In a starter's one-way clutch, every roller needs a light push into its wedge, or the clutch may slip when the motor starts. There are eight per clutch, 400,000 a year.
- Roller: 5 mm diameter, 10 mm long, pushed sideways along its whole length if possible.
- Pocket: 10.2 mm high along the roller's axis. The seat is 4.2 mm wide with 1.6 mm corner radii.
- Distance from the spring's foot to the roller when locked: 3.3 mm. The roller backs off by 0.94 mm along the spring in overrun.
- Force when locked: 1 to 7 N.
- Greased, −30 to 110 °C, 10,000 starts.
- The spring must not tip or wander in the pocket.

A round coil that fits a 4.2 mm seat would push only the middle of a 10 mm roller, and could wander along the pocket. I make the coil oval, 3.5 x 9.6 mm, so that it nearly fills the 10.2 mm height and cannot tip.

It is 0.5 mm spring wire, coiled with straight sides and half-round ends. The mean diameter of the ends is 3 mm, six times the wire, which coils without trouble. The half turn at each end lies flat, one on the seat and one against the roller.

Four wires lie above one another on each side, so the spring is solid at 2.0 mm. The roller presses it to 3.3 − 0.94 = 2.36 mm, which leaves some room. With a free length of 6.3 mm I estimate 2.8 N when locked, to be confirmed on samples. After coiling it is stress relieved.

CAD program (FreeCAD, mm):

```python
"""Roller spring. Straight sides, joined by half turns. Under its preload the head leans 2 degrees, and bears on both ends of the roller."""

from math import cos, radians, sin

import FreeCAD as App
import Part
from FreeCAD import Vector

COIL_W = 3.5
COIL_H = 9.6
COIL_WIRE = 0.5
COIL_FITTED = 3.3
COIL_HALF_TURNS = 5
COIL_R, COIL_SIDE = (COIL_W - COIL_WIRE) / 2, COIL_H - COIL_W
COIL_RISES = [0, *[(COIL_FITTED - COIL_WIRE) / COIL_HALF_TURNS] * COIL_HALF_TURNS, 0]


def polar(r, angle, z=0):
    return Vector(r * cos(radians(angle)), r * sin(radians(angle)), z)


first = Vector(COIL_R, -COIL_SIDE / 2, COIL_WIRE / 2)
way = Vector(0, 1, 0)
end = first + way * COIL_SIDE
edges = [Part.makeLine(first, end)]
for k, rise in enumerate(COIL_RISES):
    centre = end - polar(COIL_R, 180 * k)
    turn = [centre + polar(COIL_R, 180 * (k + n / 6), rise * n / 6) for n in range(7)]
    end = turn[-1] - way * COIL_SIDE
    curve = Part.BSplineCurve()
    curve.interpolate(Points=turn, InitialTangent=way, FinalTangent=way * -1)
    edges.append(curve.toShape())
    edges.append(Part.makeLine(turn[-1], end))
    way = way * -1

profile = Part.Wire([Part.makeCircle(COIL_WIRE / 2, first, Vector(0, 1, 0))])
spring = Part.Wire(edges).makePipeShell([profile], True, False)

result = spring
Part.show(result)
```
